- Holds down the plastic hood over the base of a camera mast.
- The hood is formed ABS; the flat inside of its roof is 57.15 mm above the metal base.
- The base has a 5.5 mm hole under each post, reached only from below, and is 32 mm thick.
- Nothing may show on the roof's outer face.
- Load: 200 N when somebody leans on the hood, 100 N upward when it is pulled.
- Two for each mast, 120 a year.

Since nothing may show on top, the post is bonded under the roof and screwed from below. ABS is the natural choice, as it bonds well to an ABS hood.

It is a 57 mm length of 25 mm rod, faced at both ends, which leaves 0.15 mm for the adhesive. The end has 491 mm²: a 100 N pull puts 0.2 MPa on the bond, and 200 N of leaning puts 0.4 MPa on the post.

The foot has an M5 thread in a hole 16 mm deep. An M5 x 45 screw comes 45 − 32 = 13 mm out of the base, so it gets 13 mm of thread, ample in plastic, and does not bottom. Facing, drilling and tapping on a lathe is all the work there is.

CAD program (CadQuery, mm):

```python
"""Cover post."""

import cadquery as cq

MAST_DECK = 140
MAST_COVER_TOP = 200

post = (
    cq.Workplane("XY")
    .circle(25 / 2)
    .extrude(MAST_COVER_TOP - 3 - MAST_DECK)
    .cut(cq.Workplane("XY").circle(5 / 2).extrude(16))
)

result = post
```
